A small air ejector cartridge is held in its aluminium head by this cap, which also lets the exhaust out and must draw the cartridge along when it is unscrewed with a screwdriver. All positions are from the head's end face, which is 9 mm high and has an M7 x 0.5 thread 3.5 mm deep: the cartridge's ribbed end is 5.04 mm round and ends 2 mm outside in a 45 degree cone down to 4.4 mm, and from there two springy fingers, 4.3 mm across, run out to 7.6 mm, with barbs 5.1 mm across whose catch faces lie at 6.8 mm. Supply air pushes the cartridge outward with up to 9.7 N, the cap is tightened to 0.3 N m, and 3,000 a year are needed.

Every surface but the slot is round, so the cap is turned from 6061-T6 bar; exhaust and slot are then milled.

A 9 mm flange bears on the head's face. Inside, a 5 mm socket grips the ribs, and a 45 degree cone takes the 9.7 N thrust. The 4.4 mm throat lets the fingers pass. It opens to 5.3 mm at 6.7 mm from the face, so the barbs catch on that floor with 0.1 mm of play and tweezers can reach them from outside.

The thinnest loaded wall is 0.6 mm, between the thread's 6.2 mm relief and the socket. Tightening to 0.3 N m pulls about 214 N through 10.6 mm², or 20 MPa.

The screwdriver slot is 1.6 mm wide and 1.2 mm deep. Its floor stays 0.2 mm clear of the fingers' tips.

The part in CadQuery (millimetres):

```python
"""Holding cap. z = 0 is the head's end face and z runs into the head, so all that lies outside has negative z."""

import cadquery as cq

M7_D = 7
CAP_OUT, CAP_IN = 9, 3
CAP_FLANGE_D, CAP_FLANGE_T, CAP_FLANGE_EDGE = 9, 1.5, 0.2
CAP_WAIST_D = 7
CAP_RING_D, CAP_RING_T, CAP_RING_EDGE = 8, 2, 0.6
CAP_SLOT_W, CAP_SLOT_DEPTH = 1.6, 1.2
CAP_RELIEF_D, CAP_RELIEF_W, CAP_THREAD_EDGE = 6.2, 1.1, 0.35
CAP_SOCKET_LEAD, CAP_THROAT_D = 0.3, 4.4  # a cone leads from the socket into the throat, and takes the cartridge's thrust
EXHAUST_D, CAP_LEDGE = 5.3, -6.7  # the cartridge's fingers catch on the floor of the exhaust, where tweezers free them
CARTRIDGE_D = 5
BODY_END = -2


def half_section(outline):
    """The sketch that a round piece is revolved from: corners (diameter, z)."""
    return cq.Workplane("XZ").polyline([(d / 2, z) for d, z in outline]).close()


def seat_cone(d):
    """The 45 degree cone on which the cartridge sits in the cap, from that diameter in to the throat."""
    return [(d, BODY_END + (d - CAP_THROAT_D) / 2), (CAP_THROAT_D, BODY_END)]


flange_face = CAP_FLANGE_D - 2 * CAP_FLANGE_EDGE
section = half_section([
    (EXHAUST_D, -CAP_OUT), (CAP_RING_D - 2 * CAP_RING_EDGE, -CAP_OUT), (CAP_RING_D, CAP_RING_EDGE - CAP_OUT), (CAP_RING_D, CAP_RING_T - CAP_OUT),
    (CAP_WAIST_D, CAP_RING_T - CAP_OUT), (CAP_WAIST_D, -CAP_FLANGE_T),
    (flange_face, -CAP_FLANGE_T), (CAP_FLANGE_D, CAP_FLANGE_EDGE - CAP_FLANGE_T), (CAP_FLANGE_D, -CAP_FLANGE_EDGE), (flange_face, 0),
    (CAP_RELIEF_D, 0), (CAP_RELIEF_D, CAP_RELIEF_W), (M7_D, CAP_RELIEF_W), (M7_D, CAP_IN - CAP_THREAD_EDGE), (M7_D - 2 * CAP_THREAD_EDGE, CAP_IN),
    (CARTRIDGE_D + 2 * CAP_SOCKET_LEAD, CAP_IN), (CARTRIDGE_D, CAP_IN - CAP_SOCKET_LEAD), *seat_cone(CARTRIDGE_D),
    (CAP_THROAT_D, CAP_LEDGE), (EXHAUST_D, CAP_LEDGE)])
slot = (
    cq.Workplane("XY", origin=(0, 0, -CAP_OUT))
    .box(CAP_FLANGE_D, CAP_SLOT_W, CAP_SLOT_DEPTH, centered=(True, True, False))  # for a screwdriver
)
cap = section.revolve(360, (0, 0, 0), (0, 1, 0)).cut(slot)

result = cap
```
